Each of an aircraft's two tail booms is a carbon tube, 45 mm outside and 42 mm inside, held down on a saddle by one M5 bolt from below. The bolt enters through a 5.2 mm hole, 82 mm from the tube's front end, and its tip may reach 11.5 mm in from the tube's outer face.

A thread is needed inside, and the thin tube must not be crushed or cracked around the hole, where it also bends under the tail's load. The bolt pulls with up to 5.4 kN. Another fitting fills the first 50 mm of the tube. Up to two 3 mm leads have to pass along the inside. The yearly need is 60.

A loose nut would load the tube at one spot, so I use a ring bonded all round. It is turned from 6061-T6 bar at 41.8 mm, which leaves 0.1 mm for glue, and anodised to keep carbon and aluminium apart.

The middle 12 mm has a 20 mm bore, so the ring is 10.9 mm thick there, and the M5 thread can hold 11.5 - 1.5 - 0.1 = 9.9 mm of the bolt. With about half of the thread's cylinder in shear, 5,400 / 78 = 69 MPa, which 6061 carries. The bore leaves ample room for the leads, and the bolt's tip ends 1 mm inside the ring. From a ring with a 25 mm bore, 8.4 mm thick, the tip could stand 9.9 - 8.4 = 1.5 mm out, at the bottom where the leads lie, and chafe them through.

A 15 mm skirt on each side backs the tube around the hole. Its wall thins from 2.4 to 1 mm, so the stiffness fades out and does not stop at a hard edge. The whole plug is 42 mm long and starts 61 mm from the tube's end, clear of the front fitting.

The model, in CadQuery:

```python
"""Boom plug. A ring bonded into the boom over the saddle and tapped for its bolt; its skirts back the tube round the hole, and the tail's leads pass through it.
The origin is on the tube's axis at the bolt, 82 mm from the tube's front end; z runs aft along the tube, and x down toward the bolt's head."""

import cadquery as cq

BOND = 0.1
BOOM_D = 45
BOOM_BORE = 42
BOOM_PLUG = (BOOM_BORE - 2 * BOND, 20, 12)  # outside, bore and length; the bolt's tip ends inside the ring, clear of the leads
BOOM_SKIRT = 15
BOOM_SKIRT_BORE = (37, BOOM_PLUG[0] - 2)


def both_sides(points):
    return [*points, *((x, -y) for x, y in reversed(points))]


def turned(profile):
    """A solid about z from (radius, z) points."""
    return cq.Workplane("XZ").polyline(profile).close().revolve(360, (0, 0), (0, 1))


(outer, bore, length), (root, mouth) = BOOM_PLUG, BOOM_SKIRT_BORE
end = length / 2 + BOOM_SKIRT
part = turned(both_sides([(bore / 2, length / 2), (root / 2, length / 2), (mouth / 2, end), (outer / 2 - 0.4, end), (outer / 2, end - 0.4)]))
part = part.cut(cq.Workplane("YZ").circle(5 / 2).extrude(BOOM_D))

result = part
```
